- Shuts a small filter cage and keeps the filter element from falling out. It must come off again for a new element.
- Datum: the shoulder on which the cage seats; distances run outward.
- Cage: round bore, 14.7 mm across near the mouth, ending at 35 mm. Two opposite openings in its wall, 5.5 mm wide, lie between 29.5 and 32 mm. The cage is 17.5 mm outside.
- Element: 14 mm across, its closed end at 28 mm; it may move up to 0.5 mm.
- No air needs to pass here, and the airflow pushes the element away from the cap.
- Nothing may stand out beyond the cage, as hands unscrew it.
- Indoor use, 5 to 50 °C; 3,000 a year.

The only forces are handling, so a snap does the holding and no thread or glue is needed. Acetal springs back after the catches pass the cage's bore, and it moulds cleanly.

The cap is a shallow cup with 1.3 mm walls. Its rim ends at 28.4 mm and overlaps the element's edge, leaving 0.4 mm of play. The outer end is flush with the cage.

Two catches, 4.9 mm wide, stand 0.55 mm out from the 14.5 mm body. That is about 0.43 mm beyond the bore: enough to hold, little enough to push in over their sloping fronts. They stay inside the cage's wall and can be pressed back through its openings.

The body is widest at 32 mm, level with the catches' holding faces, and tapers both ways from there. The mould parts on that plane without slides. A dimple 0.5 mm deep in the outer end sinks the gate's stub.

The model, in build123d:

```python
"""Filter cap."""

from build123d import *

CAGE_D = 17.5
CAGE_L = 35
CAGE_FLOOR = 2
FILTER_CAP_R = 7.25
CATCH_Z = 32
CATCH_W = 5.5
CATCH_PROUD = 0.55
DIMPLE_R, DIMPLE_DEPTH = 1.2, 0.5  # sinks the gate's stub in the cap's end
ELEMENT_L = 26
ELEMENT_PLAY = 0.4
UP = (Align.CENTER, Align.CENTER, Align.MIN)


def half_section(points, plane=Plane.XZ):
    """Closed outline of (radius, place along the axis), ready to revolve."""
    with BuildSketch(plane) as sketch:
        Polygon(*points, align=None)
    return sketch.sketch.faces()


r, low, wall = FILTER_CAP_R, CAGE_FLOOR + ELEMENT_L + ELEMENT_PLAY, 1.3  # its rim keeps the element in
dimple = [(DIMPLE_R + 2 * DIMPLE_DEPTH, CAGE_L), (DIMPLE_R, CAGE_L - DIMPLE_DEPTH), (0, CAGE_L - DIMPLE_DEPTH)]
with BuildPart() as cap:
    revolve(half_section([(r - 0.5, CATCH_Z - 2), (r - 0.1, CATCH_Z - 2), (r + CATCH_PROUD, CATCH_Z - 0.5), (r + CATCH_PROUD, CATCH_Z), (r - 0.5, CATCH_Z)]))
    Box(CATCH_W - 0.6, 2 * CAGE_D, CAGE_L, align=UP, mode=Mode.INTERSECT)
    revolve(half_section([(r - wall, low), (r - 0.1, low), (r, CATCH_Z), (r - 0.1, CAGE_L), *dimple,
                          *[(x, z - wall) for x, z in dimple[::-1]], (r - wall - 0.1, CAGE_L - wall)]))

result = cap.part
```
